This is the finger lever of an over-centre latch that draws a cabinet door onto a soft gasket by at least 7 mm and must stay shut with no spring of its own. It turns on a 2 mm rivet through the ears of a bracket, 13.6 mm across; from the rivet, the bracket's flat face, 17 mm wide, lies 6 mm towards the wall and runs from 5 to 25 mm behind. A loop of 2.8 mm wire, 29.8 mm long, turns in the lever and hooks over a catch 20.3 mm ahead of the rivet and 4 mm closer to the wall. The pull is about 32 N in use and 145 N at worst, a finger may spend 20 N, and 3,000 a year go into damp, cold places.

To stay shut unaided, the loop's line of pull must pass on the wall side of the rivet. The loop's eyes sit 10 mm behind the rivet, and the flanges' lower edges are cut at 18°, so the lever comes to rest on the bracket leaning towards the wall. The pull then passes 3.4 mm beyond centre. Swinging the lever out by 120° gives 8.2 mm of draw.

A finger at the tip, 30 mm from the rivet, starts to lift it with 32 × 3.4 / 30 = 3.6 N; the force rises somewhat before centre.

The lever is a channel of 1 mm stainless sheet, 16 mm wide, with 14 mm inside for the bracket's ears. It is laser-cut and bent. At 145 N each eye bears 72.5 / 2.8 = 26 N/mm². The end flares by 60° for the fingertip, and a rounded nose covers the rivet.

The part in build123d (millimetres):

```python
"""Latch lever. The rivet lies on y. The nose covers it; the flared tip takes the finger."""

from math import cos, radians, tan
from build123d import *

SHEET_T = 1  # the sheet of lever and bracket
FORM_R, END_R = SHEET_T, 3  # inside the flanges; inside the lever's nose and tip
RIVET_HOLE = 2.1
RIVET_H = 7
EARS_W = 13.6
EAR_R = 3.5
PLATE_FROM = 5
PLATE_R = 2
LEVER_W, LEVER_L, WEB_H = 16, 22, 4.5
LEVER_TILT = 18
CRANK = 10
NOSE_W, NOSE_L = EARS_W - 2 * (SHEET_T + FORM_R), 3
TIP_W, TIP_L, TIP_ANGLE, TIP_R = LEVER_W - 2 * (SHEET_T + FORM_R), 5, 60, 3.5
WIRE_D, LOOP_HOLE = 2.8, 3.3


def arch(width, height, radius):
    """An outline that is square below and rounded above."""
    with BuildSketch() as outline:
        Rectangle(width, height, align=(Align.CENTER, Align.MIN))
        fillet(outline.vertices().group_by(Axis.Y)[-1], radius)
    return outline.sketch


def channel(width, height, thickness, radius):
    """Section of a sheet bent into an inverted U."""
    return arch(width, height, radius + thickness) - arch(width - 2 * thickness, height - thickness, radius)


def bent_end(start, heading, radius, angle, length, thickness):
    """Section of a bend and the flat after it; start lies on the inner face, a positive angle turns left."""
    with BuildSketch() as section:
        with BuildLine():
            outward = Vector(heading).rotate(Axis.Z, -90 if angle > 0 else 90) * thickness / 2
            arc = JernArc(Vector(start) + outward, heading, radius + thickness / 2, angle)
            Line(arc @ 1, arc @ 1 + (arc % 1) * length)
        trace(line_width=thickness)
    return section.sketch


def lever_side():
    """A flange, seen along the rivet. Its slanted edge lands on the bracket and is the stop past centre."""
    def seat(x):
        return x, x * tan(radians(LEVER_TILT)) - (RIVET_H - SHEET_T) / cos(radians(LEVER_TILT))

    with BuildSketch() as side:
        Polygon((0, WEB_H + SHEET_T), (0, -EAR_R), seat(PLATE_FROM), seat(LEVER_L), (LEVER_L, WEB_H + SHEET_T), align=None)
        fillet(side.vertices().group_by(Axis.X)[-1].sort_by(Axis.Y)[0], PLATE_R)
        Circle(EAR_R)
        Circle(RIVET_HOLE / 2, mode=Mode.SUBTRACT)
        with Locations((CRANK + (LOOP_HOLE - WIRE_D) / 2, 0)):  # the pulled loop bears on the front of its eye
            Circle(LOOP_HOLE / 2, mode=Mode.SUBTRACT)
    return side.sketch


with BuildPart() as lever:
    with BuildSketch(Plane.YZ), Locations((0, -RIVET_H)):
        add(channel(LEVER_W, RIVET_H + WEB_H + SHEET_T, SHEET_T, FORM_R))
    extrude(amount=LEVER_L, both=True)
    extrude(Plane.XZ * lever_side(), LEVER_W, both=True, mode=Mode.INTERSECT)
    extrude(Plane.XZ * bent_end((0, WEB_H), (-1, 0), END_R, 90, NOSE_L, SHEET_T), NOSE_W / 2, both=True)
    extrude(Plane.XZ * bent_end((LEVER_L, WEB_H + SHEET_T), (1, 0), END_R, TIP_ANGLE, TIP_L, SHEET_T), TIP_W / 2, both=True)
    fillet(lever.edges().filter_by(lambda e: abs(e.length - SHEET_T) < 0.01).group_by(Axis.X)[-1], TIP_R)

result = lever.part
```
